This link joins the shoulder and elbow of a 10 kg welding robot, with 432 mm between the two joints' faces. The shoulder joint has a 140 mm bore, 14 mm deep, and is 150 mm outside; sixteen M4 screws enter radially, 6.5 mm from its face. The elbow joint has a 110 mm bore, also 14 mm deep, and is 118 mm outside, with sixteen M3 screws 5 mm from its face. A 4 mm pin clocks each end. Peak bending is 430 N·m, and its weight loads the shoulder motor. Power and signal wires run inside, and a 30 mm wide hose clamp needs a cylindrical seat centred 285 mm from the shoulder face. Fifty are made a year.

A link that is light, stiff and hollow, with two different ends, suits a casting. Turning it from solid would start with more than 20 kg of bar, and a welded tube with flanges would need straightening before machining. At 50 a year a sand pattern is affordable and a die isn't.

It is cast in A356 round one straight-through core, held at both open ends. The sand process needs a 4.5 mm wall, so the core follows the outside, 4.5 mm in, until it tapers into the thicker spigots. A core with a curve of its own, at its end radii 30 mm short of each face, would thin the wall to about 3.9 mm some 50 mm short of the elbow face, and to about 4 mm some 40 mm from the shoulder face. The waist is 113.5 mm outside, with a section modulus of 40,400 mm³, so 430 N·m gives 11 MPa.

Outside, it flows from 150 mm to the waist and out to 118 mm, flush with both joints. The waist is straight from 265 to 305 mm, so the 30 mm clamp sits on a true cylinder.

Only the ends are machined. Their spigots are 0.1 mm under the bores and about 7 mm thick, which gives the M4 screws 6 mm of thread and the M3 screws 5 mm.

CAD program (CadQuery, mm):

```python
"""Upper arm."""

import cadquery as cq

PILOT_PLAY = 0.1
DOWEL_FIT = 0.02  # dowel holes are reamed this much under where they hold
UPPER_ARM = 610
CLOCK_PIN = 4
SHOULDER_REACH, ELBOW_REACH = 102, 76
UPPER_TUBE_L = UPPER_ARM - SHOULDER_REACH - ELBOW_REACH
UPPER_WAIST, UPPER_WAIST_AT, UPPER_ROWS, LINK_WALL, SPIGOT_WALL = 113.5, (265, 305), ((60, 142), (140, 125), (210, 116)), 4.5, 7

SOCKET_DEPTH, SCREWS = 14, 16
SHOULDER_OUTSIDE, SHOULDER_BORE, SHOULDER_SCREW, SHOULDER_ROW = 150, 140, 4, 6.5
ARM_OUTSIDE, ARM_BORE, ARM_SCREW, ARM_ROW = 118, 110, 3, 5


def upper_arm_curve(inset=0):
    """Flare, straight waist and slight swell to the elbow."""
    waist = [(UPPER_WAIST / 2 - inset, z) for z in UPPER_WAIST_AT]
    rows = [(d / 2 - inset, z) for z, d in UPPER_ROWS]
    return (
        cq.Workplane("XZ")
        .moveTo(SHOULDER_OUTSIDE / 2 - inset, 0)
        .spline([*rows, waist[0]], tangents=[(-0.03, 1), (0, 1)], includeCurrent=True)
        .lineTo(*waist[1])
        .spline([(ARM_OUTSIDE / 2 - inset, UPPER_TUBE_L)], tangents=[(0, 1), (0.01, 1)], includeCurrent=True)
    )


def upper_arm_body():
    r0, r1 = ((bore - PILOT_PLAY) / 2 for bore in (SHOULDER_BORE, ARM_BORE))
    z0, z1 = 0.5 - SOCKET_DEPTH, UPPER_TUBE_L + SOCKET_DEPTH - 0.5
    return (
        upper_arm_curve()
        .lineTo(r1, UPPER_TUBE_L)
        .lineTo(r1, z1 - 0.8)
        .lineTo(r1 - 0.8, z1)
        .lineTo(0, z1)
        .lineTo(0, z0)
        .lineTo(r0 - 0.8, z0)
        .lineTo(r0, z0 + 0.8)
        .lineTo(r0, 0)
        .close()
        .revolve(360, (0, 0, 0), (0, 1, 0))
    )


def upper_arm_room(past=1):
    r0, r1 = (bore / 2 - SPIGOT_WALL for bore in (SHOULDER_BORE, ARM_BORE))
    z0, z1 = -SOCKET_DEPTH - past, UPPER_TUBE_L + SOCKET_DEPTH + past
    room = (
        upper_arm_curve(LINK_WALL)  # the outside's own curve, so the wall stays even
        .lineTo(ARM_OUTSIDE / 2 - LINK_WALL, z1)
        .lineTo(0, z1)
        .lineTo(0, z0)
        .lineTo(SHOULDER_OUTSIDE / 2 - LINK_WALL, z0)
        .close()
        .revolve(360, (0, 0, 0), (0, 1, 0))
    )
    # each end tapers into its spigot's bore
    tapers = (
        cq.Workplane("XZ")
        .polyline([
            (0, z0), (r0, z0), (r0, 3), (r0 + 14, 63),
            (r1 + 14, UPPER_TUBE_L - 63), (r1, UPPER_TUBE_L - 3), (r1, z1), (0, z1),
        ])
        .close()
        .revolve(360, (0, 0, 0), (0, 1, 0))
    )
    return room.intersect(tapers)


def radial_drill(d):
    """A drill along x that goes through a spigot's wall, with the outside of the wall at the origin."""
    return cq.Solid.makeCylinder(d / 2, SPIGOT_WALL + 2, cq.Vector(-SPIGOT_WALL - 1, 0, 0), cq.Vector(1, 0, 0))


def spigot_holes(bore, screw, z):
    radius = (bore - PILOT_PLAY) / 2
    tap, ream = radial_drill(screw), radial_drill(CLOCK_PIN - DOWEL_FIT)
    level = cq.Workplane("XY", origin=(0, 0, z))
    taps = level.polarArray(radius, 180 / SCREWS, 360, SCREWS).eachpoint(lambda at: tap.moved(at), True)
    return taps.add(ream.moved(cq.Location(cq.Vector(radius, 0, z))))


result = (
    upper_arm_body()
    .cut(upper_arm_room())
    .cut(spigot_holes(SHOULDER_BORE, SHOULDER_SCREW, -SHOULDER_ROW))
    .cut(spigot_holes(ARM_BORE, ARM_SCREW, UPPER_TUBE_L + ARM_ROW))
)
```
